Please design the rotor that moves air through a server cooler, about 29 l/s with leakage, against an estimated 33 Pa, at 3,000 rpm. It runs day and night in air of 35 °C and more, and its plastic must meet V-0. Yearly need: 20,000.

Datum: the axis, with z = 0 in the middle of a housing 30 mm thick; air enters at +z.

The housing's bore has a radius of 57.2 mm at its narrowest. Struts and a motor flange, 22.2 mm in radius, fill the space below z = -10.5.

The part is driven by a steel motor cup, 40 mm across and 14.8 mm high, open downward, with its closed end at z = 10.8. That end is 1 mm thick and has four 4 mm holes at a radius of 12.5 mm. The cup may go into the mould. Seen from +z, it turns anticlockwise.

Moulding straight over the steel cup saves a press fit or glue, and centres the blades on the shaft. The plastic fills the cup's four holes, which carry the torque. The material is PBT-GF30, V-0 grade.

Seven blades reach a radius of 56.2 mm, 1.0 mm from the bore. At 3,000 rpm their tips run at 2π x 50 x 0.0562 = 17.7 m/s.

Each blade spans about 40° of the 51° it has to itself, so no blade hides another along the axis. The mould can then open in two halves that part along the blades' edges, without slides. Measured along the axis, the blades are 1.6 mm thick at the leading edge, 2.6 in the middle and 1.0 at the trailing edge.

The hub is about 2 mm thick round and over the cup. It tapers one way between the blades and the other way under them, so both halves have draft. It ends at z = -9, 1.5 mm over the motor flange.

The model, in FreeCAD:

```python
"""Impeller. The hub narrows upward between the blades and downward under them."""

import FreeCAD as App
import Part
from FreeCAD import Vector

fan_t = 30
wall = 2
lean = 0.2
hub_r, hub_z0, hub_z1, hub_taper = 22.2, -9, 12.8, 0.3
roof_z = hub_z1 - wall
cup_d = 40
cup_h = 14.8
cup_t = 1
key_r = 12.5
key_d = 4
keys = 4
blades, tip_r, blade_z0, blade_z1 = 7, 56.2, -7.5, 10.5
blade_t, nose_t, tail_t, camber = 2.6, 1.6, 1, 1.8  # along the axis
blade_rows = [(17, -9.5, 3.5), (37, -15, 11.5), (57, -11, 37)]  # x, trailing y, leading y


def turned(shape, angle):
    return shape.rotated(Vector(0, 0, 0), Vector(0, 0, 1), angle)


def line(a, b):
    return Part.LineSegment(a, b).toShape()


def spline(points):
    curve = Part.BSplineCurve()
    curve.interpolate(points)
    return curve.toShape()


def loft(sections):
    return Part.makeLoft(sections, True, False, False, 8)


def camber_line(x, y0, y1, face=0):
    """Three points from trailing to leading edge, on a blade's upper face (1), lower face (-1) or middle."""
    middle = (blade_z0 + blade_z1) / 2 + camber
    return [
        Vector(x, y0, blade_z0 + face * tail_t / 2),
        Vector(x, (y0 + y1) / 2, middle + face * blade_t / 2),
        Vector(x, y1, blade_z1 + face * nose_t / 2),
    ]


def blade():
    sections = []
    for x, y0, y1 in blade_rows:
        upper = camber_line(x, y0, y1, 1)
        lower = camber_line(x, y0, y1, -1)
        sections.append(Part.Wire([
            line(lower[0], upper[0]),
            spline(upper),
            line(upper[-1], lower[-1]),
            spline(lower[::-1]),
        ]))
    disc = Part.makeCylinder(tip_r, fan_t, Vector(0, 0, -fan_t / 2))
    # the disc's seam faces away from the blade
    return loft(sections).common(turned(disc, 180))


def run_on(top, foot):
    """The point 1 mm below the foot, on the line from top to foot."""
    return foot + (foot - top) * (1 / (top.z - foot.z))


def under_blade():
    """The room below a blade, which the lower half of the mould fills. It runs on below the hub."""
    sections = []
    for x, y0, y1 in blade_rows:
        top = camber_line(x, y0 - 0.3, y1 + 0.3)
        trailing = run_on(top[0], Vector(x, y0 - 0.5, hub_z0))
        leading = run_on(top[-1], Vector(x, y1 + 1.4, hub_z0))
        sections.append(Part.Wire([
            line(trailing, top[0]),
            spline(top),
            line(top[-1], leading),
            line(leading, trailing),
        ]))
    return loft(sections)


def cone(r0, r1, z0, z1):
    return Part.makeCone(r0, r1, z1 - z0, Vector(0, 0, z0))


def round_top(solid, radius):
    top = max(solid.Faces, key=lambda face: face.CenterOfMass.z)
    return solid.makeFillet(radius, top.Edges)


def hub(taper):
    return round_top(cone(hub_r, hub_r + taper, hub_z0, hub_z1), wall - 0.5)


def hub_room():
    """What the motor's cup and the mould's core leave free in the hub."""
    cup = Part.makeCylinder(cup_d / 2, cup_h, Vector(0, 0, roof_z - cup_h))
    cup = round_top(cup, 1.5 * cup_t)
    key_pin = Part.makeCylinder(key_d / 2, cup_t, Vector(key_r, 0, roof_z - cup_t))
    for i in range(keys):
        cup = cup.cut(turned(key_pin, i * 360 / keys))
    return cup.fuse(cone(cup_d / 2 + lean, cup_d / 2, hub_z0, roof_z - cup_h))


def around(shape):
    """One copy of the shape for each blade."""
    return [turned(shape, i * 360 / blades) for i in range(blades)]


# the wide hub's seam faces away from the blade
blade_foot = under_blade().common(turned(hub(hub_taper), 180))

result = (
    hub(-hub_taper)
    .multiFuse(around(blade_foot))
    .multiFuse(around(blade()))
    .removeSplitter()
    .cut(hub_room())
)
Part.show(result)
```
